- Turns the steered drive wheel of a pallet truck through ±115 degrees.
- Datum: steering axis; angles anticlockwise from above, from the side that is on the right as seen from the truck's front.
- Pinion: 37 teeth, module 2, 20 degrees, 19 mm wide, 146 mm from the axis.
- Above: a slewing bearing's outer ring, 165 mm diameter, with ten M5 screws on a 148 circle, the first at 18 degrees.
- Below: the wheel's yoke, held by eight of those screws. It locates on two 6 mm dowels at radius 87, at 30 and 200 degrees.
- The other two screws, at 90 and 270 degrees, must keep the gear on the bearing while the yoke is off.
- Two fixed 12 mm stop pins stand at radius 95 above the gear, at 32.2 and 147.8 degrees.
- Five cables rise through the middle.
- Peak torque 240 N m. Side plates stand 118 mm from the axis.
- 200 a year.

The centre distance and the pinion fix the ratio: 2 × 146 / 2 − 37 = 109 teeth. The tip diameter is 222 mm, which clears the side plates by 7 mm.

At 240 N m the tooth force is 240 / 0.109 = 2.2 kN. On a 17 mm face that bends the tooth by about 145 MPa, which suits heat-treated 42CrMo4. The face is narrower than the pinion's 19 mm, so small height errors don't shorten the contact.

A ring is cut from plate, turned on both sides, drilled and hobbed. A recess 2 mm deep centres it on the bearing. The 134 mm bore leaves the cable way open.

Eight holes pass the yoke's screws; the two at 90 and 270 degrees are threaded and hold the gear by themselves. The dowel holes lie just outside the bearing. A 12 mm hole at radius 95 takes a pressed peg that meets the stop pins.

The part in build123d (millimetres):

```python
"""Ring gear."""

import math
from build123d import *

CLEAR = {3: 3.4, 4: 4.5, 5: 5.5, 6: 6.6, 8: 9, 10: 11}  # clearance holes
PLAY = 0.04
YOKE_DOWEL_D = 6
YOKE_DOWEL_R = 87
YOKE_DOWEL_ANGLES = (30, 200)
PEG_D = 12
PEG_R = 95
PEG_ANGLE = 270
MODULE = 2
RING_TEETH = 109
BACKLASH = 0.12
RING_T = 17
RING_BORE = 134
RING_RECESS = 2
SLEW_OD = 165
SLEW_N = 10
SLEW_PCO = 148


def polar(radius, angle, centre=(0, 0)):
    return (centre[0] + radius * math.cos(math.radians(angle)), centre[1] + radius * math.sin(math.radians(angle)))


def ring_of(diameter, count, start=0, centre=(0, 0)):
    return [polar(diameter / 2, start + 360 * k / count, centre) for k in range(count)]


def holes(diameter, *points):
    with Locations(*points):
        Circle(diameter / 2, mode=Mode.SUBTRACT)


def facing(point, way):
    """A place whose z axis points that way."""
    return Plane(origin=point, z_dir=way).location


def peg(point, way, diameter, length, mode=Mode.ADD):
    with Locations(facing(point, way)):
        Cylinder(diameter / 2, length, align=(Align.CENTER, Align.CENTER, Align.MIN), mode=mode)


def bore(point, way, diameter, depth):
    peg(point, way, diameter, depth, Mode.SUBTRACT)


NZ = (0, 0, -1)
SIDES = (-1, 1)  # the two flanks of a tooth
RING_SCREWS = ring_of(SLEW_PCO, SLEW_N, 180 / SLEW_N)
GEAR_SCREWS = [p for p in RING_SCREWS if abs(p[0]) < 1]  # these two keep the ring gear up while the wheel drive is out
YOKE_SCREWS = [p for p in RING_SCREWS if p not in GEAR_SCREWS]
YOKE_DOWELS, PEG = [polar(YOKE_DOWEL_R, a) for a in YOKE_DOWEL_ANGLES], polar(PEG_R, PEG_ANGLE)


class Gear(BaseSketchObject):
    """An involute spur gear of 20 degrees, with a tooth on the x axis."""

    def __init__(self, teeth):
        pitch = MODULE * teeth / 2
        base, root, tip = pitch * math.cos(math.radians(20)), pitch - 1.25 * MODULE, pitch + MODULE
        involute = lambda r: math.tan(math.acos(min(base / r, 1))) - math.acos(min(base / r, 1))
        half = lambda r: math.degrees((math.pi * MODULE / 2 - BACKLASH) / (2 * pitch) + involute(pitch) - involute(r))
        edges = []
        for a in (360 * k / teeth for k in range(teeth)):
            rise, fall = ([polar(r, a + s * half(r)) for r in (root, pitch, tip)[::-s]] for s in SIDES)
            edges += [Edge.make_three_point_arc(*rise), Edge.make_line(rise[-1], fall[0]), Edge.make_three_point_arc(*fall), Edge.make_line(fall[-1], polar(root, a + 360 / teeth - half(root)))]
        super().__init__(Face(Wire(edges)))


with BuildPart() as gear:
    with BuildSketch():
        Gear(RING_TEETH)
        holes(RING_BORE, (0, 0))
        holes(CLEAR[5], *YOKE_SCREWS)
        holes(5, *GEAR_SCREWS)
        holes(YOKE_DOWEL_D, *YOKE_DOWELS)
        holes(PEG_D, PEG)
    extrude(amount=RING_T)
    bore((0, 0, RING_T), NZ, SLEW_OD + PLAY, RING_RECESS)  # centres on the slewing bearing

result = gear.part
```
